A pneumatic swing clamp turns a quarter turn, drops and presses on a plastic handle. Design the arm on top of its rod.

Origin: the rod's axis, at the level of the pressing bar's upper face; x points along the bar. The rod is 14 mm across. Its top stands 3 mm above that level and has two flats 10 mm apart, facing along x, and an M6 thread down its centre.

The bar is 16 mm wide and hangs under the arm from x 14 outward. An M6 screw comes up through it at x 34, and a 4 mm pin locates it at x 21.

The handle pushes back with up to 180 N at x 55. The swing applies up to 0.6 N m and stops abruptly, several hundred times a day. The arm must never slip round on the rod. Ten a year.

Friction under one M6 screw should not be trusted with repeated swings, so the arm is keyed: a slot 10.1 mm wide and 3 deep across its underside drops over the rod's flats. The screw then only holds it down, with its head sunk in a counterbore.

Slot and counterbore make that the weakest section. The moment there is 180 N × 55 mm = 9.9 N m. What is left of the 16 x 14 mm bar, about 740 mm⁴, sees some 85 MPa. C45 carries that with ease, and its slot flanks, only 3 mm high, wear less than aluminium would.

The arm runs from 10 mm behind the axis to 45 mm ahead, enough to cover the bar's pin and screw. The pin is pressed into a blind hole 8 mm deep; the M6 thread goes right through. The pin's hole is reamed to 3.99 mm. An m6 pin is 4.004 to 4.012 mm, which leaves 0.014 to 0.022 mm to press. A hole of 3.97 mm is too tight for steel: the pin would have to be forced in against 0.034 to 0.042 mm and could jam or swell before it is home.

It is milled with the keyed underside first, then tumbled and blackened.

The part in build123d (millimetres):

```python
"""Clamp arm."""

from build123d import *

CLEARANCE = {3: 3.4, 4: 4.5, 5: 5.5, 6: 6.6}
COUNTERBORE = {3: 6.5, 4: 8, 5: 9.5, 6: 11}
LEAD_IN = 0.4
TIGHT_IN_STEEL = {4: 3.99}  # the hole in steel into which an m6 dowel is pressed
DRILL_POINT = 0.3  # height of a 118 degree point, in diameters
ROD_FLATS = 10
ARM_W, ARM_H, ARM_BACK, ARM_L, ARM_KEY = 16, 14, 10, 45, 3
BAR_SCREW = 34
BAR_DOWEL = 21
UP = (0, 0, 1)
DOWN = (0, 0, -1)
ORIGIN = [(0, 0, 0)]
CUT = Mode.SUBTRACT


def about(size, middle=0):
    return middle - size / 2, middle + size / 2


def facing(points, way):
    return [Plane(p, z_dir=way).location for p in points]


def block(xs, ys, zs, mode=Mode.ADD, radius=0, along=Axis.Z):
    """A pad or pocket between limits, with the edges along one axis rounded."""
    (x0, x1), (y0, y1), (z0, z1) = sorted(xs), sorted(ys), sorted(zs)
    solid = Solid.make_box(x1 - x0, y1 - y0, z1 - z0, Plane((x0, y0, z0)))
    add(solid.fillet(radius, solid.edges().filter_by(along)) if radius else solid, mode=mode)


def turned(steps, points=ORIGIN, way=UP, mode=Mode.ADD):
    """A revolved feature through (diameter, distance) steps, from each point along way."""
    outline = [(d / 2, 0, z) for d, z in steps]
    outline += [(0, 0, z) for d, z in (steps[-1], steps[0]) if d]
    solid = Solid.revolve(Face(Wire.make_polygon(outline)), 360, Axis.Z)
    with Locations(*facing(points, way)):
        add(solid, mode=mode)


def drilled(d, depth, points=ORIGIN, way=UP):
    turned([(d, 0), (d, depth)], points, way, CUT)


def counterbored(m, through, points, way, sunk=None):
    sunk = sunk or m + 0.5
    turned([(COUNTERBORE[m], 0), (COUNTERBORE[m], sunk), (CLEARANCE[m], sunk), (CLEARANCE[m], through)], points, way, CUT)


def dowelled(d, depth, points, way):
    """A blind reamed dowel hole, its pilot hole a little deeper."""
    pilot = round(d - 0.2, 1)
    turned([(d + 2 * LEAD_IN, 0), (d, LEAD_IN), (d, depth), (pilot, depth), (pilot, depth + 1), (0, depth + 1 + DRILL_POINT * pilot)], points, way, CUT)


with BuildPart() as arm:
    block((-ARM_BACK, ARM_L), about(ARM_W), (0, ARM_H), radius=1)
    block(about(ROD_FLATS + 0.1), about(ARM_W), (0, ARM_KEY), CUT)  # takes the rod's flats
    counterbored(6, ARM_H, [(0, 0, ARM_H)], DOWN)
    drilled(6, ARM_H, [(BAR_SCREW, 0, 0)])  # M6
    dowelled(TIGHT_IN_STEEL[4], 8, [(BAR_DOWEL, 0, 0)], UP)

result = arm.part
```
